On each side of a feeding cell's welded cabinet, one member joins the front and rear legs at the bottom. The legs are 40 mm square tubes, their corners rounded to 4 mm, with 470 mm between their facing sides. Measured up from the legs' lower ends, a 2 mm floor sheet meets the member's inner face at 34 mm, and the side opening begins at 40 mm. The member carries up to half of the 13 kg of floor and controllers, and keeps the legs square while the 160 kg cell is pushed over a dry factory floor. 240 are needed a year.

The floor's share is only 65 N. Spread over 470 mm it gives 65 x 470/8 = 3,800 N mm, and a 40 x 40 x 2 tube with a section modulus of about 3,500 mm³ sees about 1 N/mm². Pushing loads it more: a shove of 500 N at the deck, 750 mm above the floor, may be held by one caught wheel. If a single joint of leg and tube had to keep the side square against it, the tube would bear 500 x 750 = 375,000 N mm, or 107 N/mm²; the other joints and the side's sheet leave it far less. S235 yields at 235 N/mm², so strength doesn't set the size; the joints do.

A 40 mm square tube lies flush with the legs on both sides and fills the height up to the opening, so the floor sheet meets a flat wall. On top, the weld to each leg runs along a plain face. At the sides the tube's walls end over the legs' rounded corners, which leaves a groove, 0.5 mm open at the wall's inside and 4 mm at its outside; the welder fills it flush. The closed section also resists twist when the cabinet is pushed at a corner. S235 welds readily, and takes the same coat as the rest of the frame.

The piece is sawn square to 470 mm and has no holes: everything that meets it is welded.

CAD program (build123d, mm):

```python
"""Side rail."""

import math
from functools import cache
from build123d import *

CUT = Mode.SUBTRACT
UNIT = {"x": Vector(1, 0, 0), "y": Vector(0, 1, 0), "z": Vector(0, 0, 1)}


def oblong(x0, x1, y0, y1, r=0):
    with BuildSketch() as s, Locations(((x0 + x1) / 2, (y0 + y1) / 2)):
        if r:
            RectangleRounded(abs(x1 - x0), abs(y1 - y0), r)
        else:
            Rectangle(abs(x1 - x0), abs(y1 - y0))
    return s.sketch


def plane_at(level, along):
    """Sketch plane across an axis; its coordinates are the two other axes in the order x, y, z."""
    return {"x": Plane.YZ.offset(level), "y": Plane.XZ.offset(-level), "z": Plane.XY.offset(level)}[along]


def pad(sketch, start, end, along="z", mode=Mode.ADD, taper=0):
    faces = (plane_at(start, along) * sketch).faces()
    way = UNIT[along] * math.copysign(1, end - start)
    extrude([f if f.normal_at().dot(way) > 0 else -f for f in faces], abs(end - start), taper=taper, mode=mode)


def pocket(sketch, start, end, along="z", taper=0):
    pad(sketch, start, end, along, CUT, taper)


DEPTH = 550
TUBE, TUBE_WALL, TUBE_R = 40, 2, 4
OPEN_Y = DEPTH / 2 - TUBE


def frame_tube(length):
    """Along x, about its middle."""
    with BuildPart() as p:
        half = TUBE / 2
        pad(oblong(-half, half, -half, half, TUBE_R), -length / 2, length / 2, "x")
        half -= TUBE_WALL
        pocket(oblong(-half, half, -half, half, TUBE_R - TUBE_WALL), -length / 2, length / 2, "x")
    return p.part


@cache
def make_side_rail():
    return frame_tube(2 * OPEN_Y)


result = make_side_rail()
```
